Between two open equipment racks, or beside one, this part holds cords upright and sets a 95 ±0.5 mm gap between the posts' flat sides. Measured from the bottom of a 1472 mm clear height, each post has seven M6 clearance holes, the first at 66.7 mm and the rest at 222.25 mm pitch, with ±2 mm scatter; the part must serve 1467 mm of height, stay within 25 mm of depth and 1.7 kg, and may be bolted on either side or both. It carries 150 N of cords in two 30 mm bundles, tied at least every 250 mm with ties up to 4.8 mm wide, lets 30 x 25 mm plugs through to the back, and should take a 100 N hand push without a permanent bend; 3,000 are needed a year for dry indoor rooms, in light grey.

A U-section answers both interfaces: the web backs the cords and two flanges meet the posts, 95 mm apart outside. I fold it from 1.2 mm DC01 steel; 1.5 mm sheet would weigh 1.80 kg, over the limit. At this volume, turret punching and two press-brake bends avoid dedicated tooling. Powder coat gives the colour.

The flanges are 22 mm deep, with slots centred 12.5 mm from the web's back, so a 12 mm washer clears both the bend and the free edge. Seven 12 x 7 mm slots in each flange follow the post's pitch and let an M6 screw move 3 mm each way before painting, enough for the scatter.

The same slot, four to a row at 20 mm spacing, takes the ties and sets the two bundles 40 mm apart. Six 140 x 50 mm windows between the rows pass the plugs before the bundles are tied. Pushed near an end with one flange bolted, it may bend permanently: a miss.

The model, in FreeCAD:

```python
"""Channel, lying on its web; x is upright in the rack, with 0 at mid-length, 733.5 mm above the lower end."""

import FreeCAD as App
import Part
from FreeCAD import Vector

RACK_UNIT = 44.45  # IEC 60297
LENGTH = round(33 * RACK_UNIT)
WIDTH = 95
DEPTH = 22
SHEET = 1.2  # sheet gauge
BEND_R = 1  # inside radius
WINDOWS = 6
ROWS = WINDOWS + 1
PITCH = 5 * RACK_UNIT  # each row lies at the middle of a rack unit
WINDOW_L, WINDOW_W, WINDOW_R = 140, 50, 10
SLOT_L, SLOT_W = 12, 7  # M6 clearance, ISO 273 coarse
TIE_SLOTS, TIE_PITCH = 4, 20
FIXING_Z = 12.5  # from the back of the web


def bent_block(width, z, radius):
    """Block as long as the channel, standing on z, with its two long bottom edges rounded."""
    block = Part.makeBox(LENGTH, width, DEPTH, Vector(-LENGTH / 2, -width / 2, z))
    edges = [
        e for e in block.Edges
        if e.BoundBox.XLength > LENGTH / 2 and e.CenterOfMass.z < DEPTH / 2
    ]
    return block.makeFillet(radius, edges)


def spaced(count, pitch):
    """Positions of a row centred on 0."""
    return [(i - (count - 1) / 2) * pitch for i in range(count)]


# Web and two flanges
inside = bent_block(WIDTH - 2 * SHEET, SHEET, BEND_R)
channel = bent_block(WIDTH, 0, BEND_R + SHEET).cut(inside)

# Cable windows
window = Part.makeBox(WINDOW_L, WINDOW_W, SHEET, Vector(-WINDOW_L / 2, -WINDOW_W / 2, 0))
window = window.makeFillet(
    WINDOW_R, [e for e in window.Edges if e.BoundBox.ZLength > SHEET / 2]
)
windows = [window.translated(Vector(x, 0, 0)) for x in spaced(WINDOWS, PITCH)]
channel = channel.cut(windows)

# Slot outline, long along x
r = SLOT_W / 2
c = SLOT_L / 2 - r
slot = Part.Face(Part.Wire([
    Part.LineSegment(Vector(-c, -r, 0), Vector(c, -r, 0)).toShape(),
    Part.Arc(Vector(c, -r, 0), Vector(c + r, 0, 0), Vector(c, r, 0)).toShape(),
    Part.LineSegment(Vector(c, r, 0), Vector(-c, r, 0)).toShape(),
    Part.Arc(Vector(-c, r, 0), Vector(-c - r, 0, 0), Vector(-c, -r, 0)).toShape(),
]))

# Tie slots
tie_slot = slot.extrude(Vector(0, 0, SHEET))
tie_slots = [
    tie_slot.translated(Vector(x, y, 0))
    for x in spaced(ROWS, PITCH)
    for y in spaced(TIE_SLOTS, TIE_PITCH)
]
channel = channel.cut(tie_slots)

# Fixing slots in both flanges, level with the tie slots
fixing_slot = slot.rotated(Vector(0, 0, 0), Vector(1, 0, 0), 90).extrude(Vector(0, -WIDTH, 0))
fixing_slots = [
    fixing_slot.translated(Vector(x, WIDTH / 2, FIXING_Z)) for x in spaced(ROWS, PITCH)
]
channel = channel.cut(fixing_slots)

result = channel
Part.show(result)
```
